- Carries a foam air filter under a toaster's fan. A cook pulls it out by hand to wash the foam, without tools.
- Runs in a channel under the cabinet's floor: 98 mm wide, 10 mm high and 108 mm long, open at the left end.
- Datum: the fan's axis. The channel's open end is 52 mm to the left of it, the cabinet's side 66 mm.
- The air grille above is 86 mm along the slide and 81 mm across.
- Air comes up through an opening in the channel's bottom, 88 mm along the slide and 80 mm across, its middle 2 mm to the right of the datum.
- Foam: 10 mm thick when free, 92 mm wide, 114 mm long.
- It must stop at the right depth and stay in by itself.
- Grease, crumbs and dishwater.
- 3,000 a year, two in each toaster.

Washing rules out plated steel, so this is a shallow drawer in 1 mm 304 stainless, laser-cut and folded.

The body is 96 mm wide, 1 mm clear on each side of the channel. Its edges stand 9.5 mm high, just under the cabinet's floor. Between the drawer's bottom and that floor 9 mm remain, so the 10 mm foam is squeezed by 1 mm. Its friction keeps the drawer in, and no catch is needed.

The face is 124 mm wide. Its ears stand out 14 mm on each side: fingers pull on them, and they stop against the channel's end. The face ends 4 mm inside the cabinet's side, out of the way of knocks. The corners of the face and its ears are rounded to 3 mm. So are the six upper corners of the side and back edges: fingers meet them when the foam is lifted out and washed, and square corners in 1 mm sheet could cut them. All cut edges are deburred.

Eight slots of 88 × 7 mm let air through, and the 3 mm bars between them carry the foam.

The part in FreeCAD (millimetres):

```python
"""Filter frame. A drawer, pulled out to the left by the ears of its face; the ears also stop it against the channel's end."""

import math

import FreeCAD as App
import Part
from FreeCAD import Vector

SKIN = 1
SIDES = (-1, 1)
CORNER = 3
FILTER = 124
FILTER_DROP = 10
DRAWER, DRAWER_BACK, DRAWER_EAR = 96, 56, 10  # the filter frame behind its face
FAN = 92


def strip(foot, leg, t, length):
    """Bent strip, centred on the XZ plane: the foot runs along x from the bend, the leg along z; the inside radius is t."""
    outer = 2 * t - 2 * t * math.sqrt(0.5)
    inner = 2 * t - t * math.sqrt(0.5)
    y = -length / 2
    a, b = Vector(foot, y, 0), Vector(2 * t, y, 0)
    c, d = Vector(0, y, 2 * t), Vector(0, y, leg)
    e, f = Vector(t, y, leg), Vector(t, y, 2 * t)
    g, h = Vector(2 * t, y, t), Vector(foot, y, t)
    outline = [
        Part.LineSegment(a, b),
        Part.Arc(b, Vector(outer, y, outer), c),
        Part.LineSegment(c, d),
        Part.LineSegment(d, e),
        Part.LineSegment(e, f),
        Part.Arc(f, Vector(inner, y, inner), g),
        Part.LineSegment(g, h),
        Part.LineSegment(h, a),
    ]
    wire = Part.Wire([curve.toShape() for curve in outline])
    return Part.Face(wire).extrude(Vector(0, length, 0))


def corner_edges(shape, axis, distance):
    """Edges across the thickness of a strip, at its end that lies at distance along axis."""
    return [
        edge
        for edge in shape.Edges
        if all(abs(v.Point.dot(axis) - distance) < 1e-6 for v in edge.Vertexes)
        and abs(edge.Vertexes[0].Y - edge.Vertexes[-1].Y) < 1e-6
    ]


def flange(part, middle, inward, t, leg, length, relief=1.5):
    """Folds up the edge around middle; inward is the angle from x, in degrees, of the way into the part; a relief is cut at each end, and the upper corners are rounded."""
    placement = App.Placement(middle, App.Rotation(Vector(0, 0, 1), inward))
    root = 2.5 * t
    gap = Part.makeBox(root, length + 2 * relief, t, Vector(0, -length / 2 - relief, 0))
    gap.Placement = placement
    fold = strip(root, leg, t, length)
    fold = fold.makeFillet(CORNER, corner_edges(fold, Vector(0, 0, 1), leg))  # fingers meet these corners
    fold.Placement = placement
    return part.cut(gap).fuse(fold)


def slot(length, width, height, y):
    """Slot along x, centred on x = 0, with round ends; length is overall."""
    r = width / 2
    x = length / 2 - r
    outline = [
        Part.LineSegment(Vector(-x, y - r, 0), Vector(x, y - r, 0)),
        Part.Arc(Vector(x, y - r, 0), Vector(x + r, y, 0), Vector(x, y + r, 0)),
        Part.LineSegment(Vector(x, y + r, 0), Vector(-x, y + r, 0)),
        Part.Arc(Vector(-x, y + r, 0), Vector(-x - r, y, 0), Vector(-x, y - r, 0)),
    ]
    wire = Part.Wire([curve.toShape() for curve in outline])
    return Part.Face(wire).extrude(Vector(0, 0, height))


face, shoulder, half, leg = -FILTER / 2, DRAWER_EAR - FILTER / 2, DRAWER / 2, FILTER_DROP - 0.5

# the face and its ears, with rounded corners
frame = strip(DRAWER_EAR, leg, SKIN, FILTER)
corners = corner_edges(frame, Vector(1, 0, 0), DRAWER_EAR) + corner_edges(frame, Vector(0, 0, 1), leg)
frame = frame.makeFillet(CORNER, corners)
frame = frame.translated(Vector(face, 0, 0))

frame = frame.fuse(Part.makeBox(DRAWER_BACK - shoulder, DRAWER, SKIN, Vector(shoulder, -half, 0)))

start, end = shoulder + 10, DRAWER_BACK - 3
for s in SIDES:
    frame = flange(frame, Vector((start + end) / 2, s * half, 0), -90 * s, SKIN, leg, end - start, relief=3)
frame = flange(frame, Vector(DRAWER_BACK, 0, 0), 180, SKIN, leg, DRAWER - 6, relief=3)

frame = frame.cut([slot(FAN - 4, 7, SKIN, 10 * (i - 3.5)) for i in range(8)])

result = frame.removeSplitter()
Part.show(result)
```
